Three pouch cells lie flat on each other in a sealed battery. Each measures 52 × 128 × 13 mm and may grow 8% thicker with age. Something has to fill the 1.5 mm left above each cell, below the next cell or, at the top, below an aluminium plate, which the sea bends inward by up to 0.35 mm at 40 m. It should keep the stack together while it is lowered into its case, and give way as the cells swell.

A film sensor, 3.6 × 25 × 0.5 mm, lies on the middle cell. Resin is poured round the stack afterwards, up to just over the top cell's edge, and must not fill these gaps. A slip film round the cells lets them move up and down in it. One pad per gap: 90,000 a year.

A cell that grows 8% takes 0.08 × 13 = 1.04 mm of the 1.5 mm gap. That leaves the pad 0.46 mm, about a third. At 40 m the plate takes another 0.35 mm, which the three pads share: 0.46 − 0.35 / 3 = 0.34 mm, under a quarter. The pad must shrink that far without pressing hard on the pouch. Solid rubber cannot do that, because it keeps its volume. Soft foam can, if no more than a tenth of it is solid and its cells are open: air shut in closed ones would push back with over 3 bar.

The sensor cannot lie in one of these gaps. At the full 8% its 0.5 mm is thicker than the whole gap, by 0.04 mm at the surface and 0.16 mm at 40 m, and its edges would press into the pouch, even if the pad were cut away round it. The battery's designer is therefore asked to tape it across the end face of the middle cell, above the tabs. The face has 6 mm of height there for its 3.6 mm width, and 7 mm of resin lies between the cell and its circuit board. No battery may be built with the sensor between two cells. The pad needs no notch for it.

The pad is 1.5 mm thick, which fills the gap from the start. Its open edges would soak up resin, so the same designer is asked to bring the slip film under and round the whole stack, over the pads' edges, and to tape it shut round the tabs and the sensor's leads before the resin is poured. The film should end 1 mm above the top cell, clear of the resin and 0.5 mm below the plate. It must stay open there, or it would shut the pads' air in: what the cells squeeze out leaves there, and then by the battery's relief valve, which opens at 0.3 bar. The pad covers nearly the whole cell, 51 × 127.5 mm, so that the pressure stays even. Its 3 mm corners leave no sharp tips to peel.

It is a flat piece of adhesive sheet cut on a steel-rule die, the cheapest tool for such an outline. The adhesive faces hold the three cells as one block for assembly.

The model below shows the pad alone: the sensor and the slip film belong to the battery's design.

CAD program (CadQuery, mm):

```python
"""Cell pad."""

import cadquery as cq

CELL_WIDE = 52
CELL_LONG = 128
CELL_Y = -26.6
PAD_THICK = 1.5  # soft foam on each cell: cells that grow by 8% squeeze it to a third

pad = (
    cq.Workplane("XY", origin=(0, CELL_Y + 0.5, 0))
    .box(CELL_WIDE - 1, CELL_LONG - 0.5, PAD_THICK, centered=(True, False, False))
    .edges("|Z")
    .fillet(3)
)

result = pad
```
